The elbow bearings of a lifting arm sit in an upright round housing that is open at the top. Close it against coolant, chips and oil mist. The datum is the housing's top face.

- Housing: 125 mm outside and 109.97 mm bore, with 1 mm chamfers on both top edges.
- Inside: the spindle's solid steel end stands 6.5 mm below the top face and turns with the forearm.
- The bearing's locking nut is under this part and is reset at service. The part must then come off undamaged with ordinary tools, though nothing can be gripped from outside.
- Grease should be able to go in without removing it.
- It carries no load but must not shake loose.
- 30 a year.

A press-fit lid needs no screws in the housing's thin rim. The spigot is 110.04 mm in a 109.97 mm bore, an interference of 0.07 mm. It is 5 mm deep, which leaves 1.5 mm above the turning spindle. After the chamfers on both parts, 3 mm of it grips. That suits a lid that carries nothing.

The rim is 5 mm thick and 122 mm across, just inside the housing's chamfered edge, so water runs off the joint. Its top edge has a 1.5 mm chamfer.

An M10 hole goes through the middle, where the cap is 10 mm thick. A short plug screw normally closes it. With the plug out, grease goes in. For service, a longer M10 screw bears on the spindle's end and jacks the cap off squarely.

One piece per machine is turned from a sawn disc of S235 and painted like the housing.

CAD program (FreeCAD, mm):

```python
"""Elbow cap."""

import FreeCAD as App
import Part
from FreeCAD import Vector

ELBOW_BEARING = (70, 110, 25, 25, 19, 9.8, 24, 16)
ELBOW_D = 125
CAP_RIM, CAP_T, CAP_PLUG = 5, 10, 10


def half(*points):
    """Half section of a round piece from (diameter, z); a third number chamfers that corner."""
    spots, line = [Vector(p[0] / 2, 0, p[1]) for p in points], []
    for k, (p, here) in enumerate(zip(points, spots)):
        beside = (spots[k - 1], spots[(k + 1) % len(spots)])
        line += [here + (b - here).normalize() * p[2] for b in beside] if len(p) > 2 else [here]
    return Part.Face(Part.makePolygon(line + [line[0]]))


spigot, low = ELBOW_BEARING[1] + 0.04, CAP_RIM - CAP_T
profile = half((CAP_PLUG, low), (spigot, low, 1), (spigot, 0), (ELBOW_D - 3, 0), (ELBOW_D - 3, CAP_RIM, 1.5), (CAP_PLUG, CAP_RIM))

result = profile.revolve(Vector(0, 0, 0), Vector(0, 0, 1), 360)
Part.show(result)
```
